Both landing legs of a 10 kg quadcopter meet the frame at one carrier under its lower deck.

Datum: centre of the deck's underside; x right, y aft, z up, mm.
- Deck: M3 screws from above at (±62, ±9).
- Keel above the deck: two M3 bolts at (0, ±9.5), put in from below through the carrier.
- Leg fittings: flat round ends, 28 across, each held by four M4 screws on an 11.2 mm square that come up along the leg. The leg's axis meets the carrier at x ±55.6, z −16.1 and leans outward 32° from vertical.
- Landing load: 150 N up on each skid, at x ±230.5.
- Room: 25 mm down to the shell's floor, and y ±20.
- 150 pieces a year.

With both legs on one piece, their bending moments meet in it and the thin deck is spared. The keel is far stiffer than the deck and can take nearly the whole load, so the beam is reckoned as held at its middle, where it carries 150 N x 230.5 mm = 35 N m.

It is profiled on its side from 7075-T6, which gives margin in threads that are loaded at every hard landing. The block is 30 mm wide and 24.1 mm high, 0.9 mm clear of the shell's floor. Its two end faces slope by 32°, so each leg fitting sits square on its face.

A pocket from below, 82 x 26 mm, leaves a 2.5 mm roof and 2 mm walls. At the keel bolts' holes that section has a modulus of about 540 mm³ and sees 64 MPa. The ends stay solid for the M4 threads, 9 mm deep, and the M3 threads, 7 mm deep. The keel bolts pass through the roof and are reached through the open pocket.

The part in FreeCAD (millimetres):

```python
"""Leg beam. Carries both leg sockets under the lower deck, whose underside, the brief's datum, lies at z = 311 here"""

import math
import FreeCAD as App
import Part
from FreeCAD import Vector

FRONT_Z = 329
PITCH = {2: 0.4, 2.5: 0.45, 3: 0.5, 4: 0.7}
CLEAR = {2: 2.4, 2.5: 2.9, 3: 3.4, 4: 4.5}
DECK_T, BLOCK_H = 2, 32
LOWER_TOP = FRONT_Z - BLOCK_H / 2
LOWER_Z = (LOWER_TOP - DECK_T, LOWER_TOP)
KEEL_BEAM_Y = (-9.5, 9.5)
LOCK_THREAD = 30
SKID_X, SKID_Z, LEG_ANGLE = 230.5, 15, 32
SOCKET_TOP = 330
SOCKET_SCREWS = [(x, y) for x in (-5.6, 5.6) for y in (-5.6, 5.6)]
BEAM_HALF, BEAM_ROOF, BEAM_ROOM, BEAM_THREAD, BEAM_SCREWS = 15, 2.5, 41, 7, [(x, y) for x in (-62, 62) for y in (-9, 9)]

LEGS = [App.Placement(Vector(side * SKID_X, 0, SKID_Z), App.Rotation(Vector(0, 1, 0), -side * LEG_ANGLE)) for side in (-1, 1)]
KEEL_BEAM = [(0, y) for y in KEEL_BEAM_Y]


def hole(d, span, at, on=App.Placement()):
    """A hole from its mouth, span[0], in the frame "on"."""
    heading = on.Rotation.multVec(Vector(0, 0, math.copysign(1, span[1] - span[0])))
    return [Part.makeCylinder(d / 2, abs(span[1] - span[0]), on.multVec(Vector(x, y, span[0])), heading) for x, y in at]


def blind_thread(d, span, at, on=App.Placement()):
    """A thread from its mouth, span[0]; the core hole runs on for three pitches."""
    core = (span[1], span[1] + math.copysign(3 * PITCH[d], span[1] - span[0]))
    return hole(d, span, at, on) + hole(d - PITCH[d], core, at, on)


def mirrored(half):
    """An outline from its +x half."""
    return half + [(-x, z) for x, z in half[::-1] if x]


SOCKET_THREAD = 9
BEAM_CORNERS = [LEGS[1].multVec(Vector(x, 0, SOCKET_TOP)) for x in (LOCK_THREAD / 2, -LOCK_THREAD / 2)]

outer, inner = [(corner.x, corner.z) for corner in BEAM_CORNERS]
points = [Vector(x, -BEAM_HALF, z) for x, z in mirrored([inner, outer, (outer[0], LOWER_Z[0])])]
beam = Part.Face(Part.makePolygon(points + points[:1])).extrude(Vector(0, 2 * BEAM_HALF, 0))

room = Part.makeBox(
    2 * BEAM_ROOM, 2 * (BEAM_HALF - 2), LOWER_Z[0] - BEAM_ROOF - inner[1],
    Vector(-BEAM_ROOM, -(BEAM_HALF - 2), inner[1]),
)
room = room.makeFillet(5.2, [e for e in room.Edges if e.BoundBox.ZLength > 1])
beam = beam.cut(room)

holes = blind_thread(3, (LOWER_Z[0], LOWER_Z[0] - BEAM_THREAD), BEAM_SCREWS)
holes += hole(CLEAR[3], (LOWER_Z[0], LOWER_Z[0] - BEAM_ROOF), KEEL_BEAM)
for leg in LEGS:
    holes += blind_thread(4, (SOCKET_TOP, SOCKET_TOP + SOCKET_THREAD), SOCKET_SCREWS, on=leg)

result = beam.cut(holes)
Part.show(result)
```
